In a drum motor the last gear stage drives the drum through a ring with inside teeth. We need that ring, 1,000 a year. Measure from the flange face it is fixed to.

- Driving pinion: 16 teeth, module 1.5, 20 degrees, profile shift 0.6, its axis 33 mm from the drum's. Its teeth span 5.5 to 25 mm from the flange face.
- Reduction 3.75 to 1.
- The flange centres the ring on a hub 96.96 mm across and 4 mm high. It has six M5 threads, 9 mm deep, from 0 degrees, and two 5 mm pin holes at 90 and 270 degrees, all at radius 54.5 mm.
- The shell round it is bored 121 mm; a standing casting begins 26 mm from the flange face.
- Torque 113 N m in either direction, 450 N m in a jam.
- It runs in oil that may pass 100 °C.

A ratio of 3.75 on 16 teeth gives 60, and (60 - 16) × 1.5 / 2 is the 33 mm centre distance, so the ring takes the pinion's shift of 0.6. At the 45 mm pitch radius, 113 N m is a tooth force of 2,500 N.

The ring is turned from tube and broached. A broach has to pass right through, so the tooth gaps, 95.6 mm across, stay inside the 97 mm centring bore and the teeth are open at both ends. Nitriding 31CrMoV9 hardens the flanks with little distortion, and only the centring bore is ground afterwards.

The teeth are 18 mm wide and lie wholly within the pinion's. Six screw heads sink 5.5 mm into the free face. Two pins take the jam: 450 N m / 54.5 mm / 2 = 4.1 kN each. At 120 mm outside, the ring clears the shell by 0.5 mm, but only 1 mm of steel is left outside each screw-head recess.

The part in CadQuery (millimetres):

```python
"""Internal gear. z = 0 is the free face, where the screw heads sink in; the face against the flange is at z = 24."""

from math import acos, cos, degrees, pi, radians, sin, tan
import cadquery as cq

EDGE = 0.5
CLEAR = {4: 4.5, 5: 5.5, 6: 6.6}  # clearance holes
BOLTS = 6
RING_TEETH = (1.5, 60, 0.6)  # module, count, profile shift
PRESSURE_ANGLE, BACKLASH = 20, 0.06  # each gear's share of backlash
RING_W = 18
RING_D, RING_BORE, RING_L, RING_REGISTER = 120, 89, 24, 97  # internal gear
RING_SCREW = 5
RING_SCREW_R = 54.5
RING_SINK = (9, 5.5)
PIN_D = 5
PIN_ANGLES = (90, 270)


def polar(r, angle):
    return r * cos(radians(angle)), r * sin(radians(angle))


def flank(teeth):
    """Radius and half angle along an involute gap of an internal gear, from its open mouth outward to its root."""
    module, count, shift = teeth
    r, alpha = module * count / 2, radians(PRESSURE_ANGLE)
    base, root, top = r * cos(alpha), r + (shift - 1.25) * module, r + (shift + 1.25) * module
    thickness = 2 * r / count * (pi / 2 + 2 * shift * tan(alpha)) + BACKLASH
    start = max(base, root + 0.2 * module)
    radii = [start + (top - start) * (i / 5) ** 1.5 for i in range(6)]
    return [(x, degrees(thickness / 2 / r + tan(alpha) - alpha - tan(acos(base / x)) + acos(base / x))) for x in radii]


def tooth_gaps(teeth, width):
    """The gaps between the teeth, the first one on +x."""
    side = flank(teeth)
    rise, fall = ([polar(r, way * a) for r, a in side] for way in (-1, 1))
    gap = (
        cq.Workplane("XY")
        .spline(rise)
        .lineTo(*fall[-1])
        .spline(fall[::-1])
        .close()
        .extrude(width)
        .val()
    )
    return cq.Workplane("XY").polarArray(0, 0, 360, teeth[1]).eachpoint(lambda loc: gap.moved(loc))


# Turned blank, with the register above the toothed bore
blank = (
    cq.Workplane("XZ")
    .polyline([
        (RING_BORE / 2, 0),
        (RING_D / 2 - EDGE, 0),
        (RING_D / 2, EDGE),
        (RING_D / 2, RING_L - EDGE),
        (RING_D / 2 - EDGE, RING_L),
        (RING_REGISTER / 2 + EDGE, RING_L),
        (RING_REGISTER / 2, RING_L - EDGE),
        (RING_REGISTER / 2, RING_W),
        (RING_BORE / 2, RING_W),
    ])
    .close()
    .revolve(360, (0, 0, 0), (0, 1, 0))
)

gear = blank.cut(tooth_gaps(RING_TEETH, RING_W))

# Screws sunk into the bottom face, and pins
gear = (
    gear.faces("<Z")
    .workplane(origin=(0, 0, 0))
    .polarArray(RING_SCREW_R, 0, 360, BOLTS)
    .cboreHole(CLEAR[RING_SCREW], *RING_SINK)
    .pushPoints([polar(RING_SCREW_R, a) for a in PIN_ANGLES])
    .hole(PIN_D)
)

result = gear
```
